One wheel design serves all four corners of a tracked toy car, 200,000 a year. Datum: wheel axis and belt's middle plane, z outward, mm.

- Fixed post: 13 across, tapering 0.5° a side outward; inner thrust washer's face at z −9.3.
- Belt: inside radius 34, 17 wide, 1.2 web; teeth 12.8 apart at mid-web, 4.2 × 6 at the root, 5.5 high. It slides on from outside.
- Separate outer flange: seats at z 6.8; its rim's inner face is at z 9.4, with a spigot of radius 32.35 in to z 7.4 to steady the drum's end; three 2.9 screw holes at radius 18.5; centre bore 16.5; its face at z 10.9 takes outward thrust.
- Drive gear (two wheels): z −9 to −4, bore 16.5, three keyways 1.6 wide to radius 10.
- Its pinion sweeps radius 25.9, in to z −3.4.
- Fixed guard: lip radius 29 to 30.3, to z −6.3; floor z −10.3.

Keep dirt from the gears. Loads: 330 N landing, 0.2 N m drive.

The belt's teeth set the drum. Mid-web radius is 34.6 mm, and 2π × 34.6 / 12.8 gives 17 pockets. Each is 5 mm wide and reaches 4.8 mm inward of the middle, so a tooth enters with the belt at either flange. They are open outward, so the belt slides on, and go right through the drum, so dirt falls out.

That dirt must not reach the gears. A closed 1.6 mm web and a shroud, 52.8 mm inside and 56.6 mm outside, shut them in, and the shroud runs inside the guard's lip.

The hub is bored 13.3 mm and is 19.3 mm long, so a landing gives 330 / (13 × 19.3) = 1.3 MPa. It ends 0.6 mm inside the outer flange's thrust face, which hides the gate's stub. Three keys with shoulders drive the gear.

I mould it in PP, which takes knocks without cracking. The inner flange is part of it, 72 mm across.

The part in CadQuery (millimetres):

```python
"""Wheel. Inner flange, slotted drum, closed web with the gears' shroud, and the hub that turns on the post; the belt's middle is z = 0."""

import math
import cadquery as cq

WALL = 1.6
DRAFT = 1
CORE_DRAFT = 0.5  # bores, posts and ribs
LEAD_IN = 0.4
ROOT_ROUND = 0.4  # inside corners
SHUT_DRAFT = 3  # where a mould's halves shut on each other
GATE_ROOM = 0.6  # over a gate's stub
CASE_SCREW = (2.6, 8, 2.1, 2.9, 5.4)
DRUM_R = 34
FLANGE_R, FLANGE_ROUND = 36, 0.4
WHEEL_HALF = 11
DRUM_HALF = WHEEL_HALF - WALL
POCKETS, POCKET_WIDTH, POCKET_HALF, POCKET_R = 17, 5, 4.8, 27.8  # they take a tooth with the belt at either flange
HUB_D, HUB_PLAY, HUB_START, THRUST_Z, HUB_LAND = 16.4, 0.3, -9, 10.9, 2.8  # greased
HUB_REACH = THRUST_Z - GATE_ROOM  # the hub's gated end lies sunk in the outer flange's thrust collar
DISH_Z = 6.8
WEB_R, WHEEL_SCREWS = 18.5, 3
SHROUD_BORE, SHROUD_D, SHROUD_Z = 52.8, 56.6, -9.5  # the wall round the last pair of gears
KEYS, KEY_WIDTH, KEY_R, SHOULDER_R = 3, 1.4, 9.8, 12.5
WHEEL_GEAR_FACE = 5
POST_D = 13


def lean(height, angle):
    """How far a drafted face moves over its height."""
    return abs(height) * math.tan(math.radians(angle))


def turned(*corners):
    """A round body about z, from the (radius, z) corners of its section."""
    return cq.Workplane("XZ").polyline(corners).close().revolve(360, (0, 0, 0), (0, 1, 0))


def peg(d, start, end, draft=CORE_DRAFT):
    """A round of diameter d at start that narrows toward end; a negative draft widens it."""
    return turned((0, start), (d / 2, start), (d / 2 - lean(end - start, draft), end), (0, end))


def cored(d, start, end, draft=CORE_DRAFT):
    """A hole of diameter d, with a lead-in at its mouth (start), that narrows toward end."""
    throat = start + math.copysign(LEAD_IN, end - start)
    return turned((0, start), (d / 2 + LEAD_IN, start), (d / 2, throat), (d / 2 - lean(end - throat, draft), end), (0, end))


def pad(length, width, corner, start, end, draft=DRAFT):
    """A rounded block of that size at start that narrows toward end; a negative draft widens it."""
    sections = []
    for z, less in ((start, 0), (end, lean(end - start, draft))):
        section = cq.Sketch().rect(length - 2 * less, width - 2 * less).vertices().fillet(max(corner - less, 0.2))
        sections.append(section.moved(cq.Location(cq.Vector(0, 0, z))))
    return cq.Workplane("XY").placeSketch(*sections).loft(ruled=True)


def rib(length, start, end, thickness, angle):
    """A rib from the axis out at that angle, of that length and thickness at its free edge (start), drafted toward its root (end)."""
    return (
        cq.Workplane("XY", origin=(0, 0, start))
        .center(length / 2, 0)
        .rect(length, thickness)
        .extrude(end - start, taper=-CORE_DRAFT)
        .rotate((0, 0, 0), (0, 0, 1), angle)
    )


def tooth_pockets():
    """The slots that take the belt's teeth; they are open toward the outer flange, so the belt slides on."""
    depth = FLANGE_R - POCKET_R
    pocket = pad(depth, POCKET_WIDTH, 1, -WALL, WHEEL_HALF, -CORE_DRAFT).union(
        pad(depth, POCKET_WIDTH, 1, -WALL, -POCKET_HALF, SHUT_DRAFT)
    ).val()
    return (
        cq.Workplane("XY")
        .polarArray(POCKET_R + depth / 2, 0, 360, POCKETS)
        .eachpoint(lambda loc: pocket.moved(loc))
    )


_, _, pilot, _, boss = CASE_SCREW
bore, inner = POST_D + HUB_PLAY, DRUM_R - WALL
shoulder, tail, taper = HUB_START + WHEEL_GEAR_FACE, HUB_D / 2 - lean(HUB_REACH, CORE_DRAFT), lean(DRUM_HALF, DRAFT)

# drum, web and flange
wheel = turned(
    (0, 0), (inner, 0), (inner + taper, DRUM_HALF), (DRUM_R - taper - LEAD_IN, DRUM_HALF), (DRUM_R - taper, DRUM_HALF - LEAD_IN),
    (DRUM_R + taper, -DRUM_HALF), (FLANGE_R, -DRUM_HALF), (FLANGE_R, -WHEEL_HALF), (inner + taper, -WHEEL_HALF), (inner, -WALL), (0, -WALL),
)
wheel = (
    wheel.edges("%CIRCLE")
    .filter(lambda e: e.radius() > FLANGE_R - FLANGE_ROUND or abs(e.Center().z + WHEEL_HALF) < FLANGE_ROUND)
    .fillet(FLANGE_ROUND)
)

# shroud
wheel = wheel.union(peg(SHROUD_D, -WALL, SHROUD_Z, DRAFT)).cut(peg(SHROUD_BORE, -WALL, SHROUD_Z, -DRAFT))
wheel = wheel.edges("%CIRCLE").filter(lambda e: abs(e.Center().z + WALL) < 0.01).fillet(ROOT_ROUND)

wheel = wheel.cut(tooth_pockets())

# hub and its keys
wheel = wheel.union(turned(
    (0, HUB_REACH), (tail - LEAD_IN, HUB_REACH), (tail, HUB_REACH - LEAD_IN), (HUB_D / 2, 0), (HUB_D / 2 + lean(shoulder, DRAFT), -WALL),
    (HUB_D / 2, shoulder), (HUB_D / 2, shoulder - HUB_LAND), (HUB_D / 2 - LEAD_IN, HUB_START), (0, HUB_START),
))
for i in range(KEYS):
    angle = 180 + i * 360 / KEYS
    wheel = wheel.union(rib(SHOULDER_R, shoulder, -WALL / 2, KEY_WIDTH + LEAD_IN, angle))
    wheel = wheel.union(rib(KEY_R, HUB_START, shoulder + WALL / 2, KEY_WIDTH, angle))
wheel = wheel.cut(cored(bore, HUB_START, HUB_REACH))

# screw bosses
screws = cq.Workplane("XY").polarArray(WEB_R, 0, 360, WHEEL_SCREWS)
screw_boss = peg(boss, DISH_Z, 0, -DRAFT).val()
screw_hole = cored(pilot, DISH_Z, -WALL).val()
wheel = wheel.union(screws.eachpoint(lambda loc: screw_boss.moved(loc)))
wheel = wheel.cut(screws.eachpoint(lambda loc: screw_hole.moved(loc)))

# the roots of the drum, the hub and the bosses on the web
wheel = (
    wheel.edges("%CIRCLE")
    .filter(lambda e: abs(e.Center().z) < 0.01 and e.radius() > boss / 2)
    .fillet(ROOT_ROUND)
)

result = wheel
```
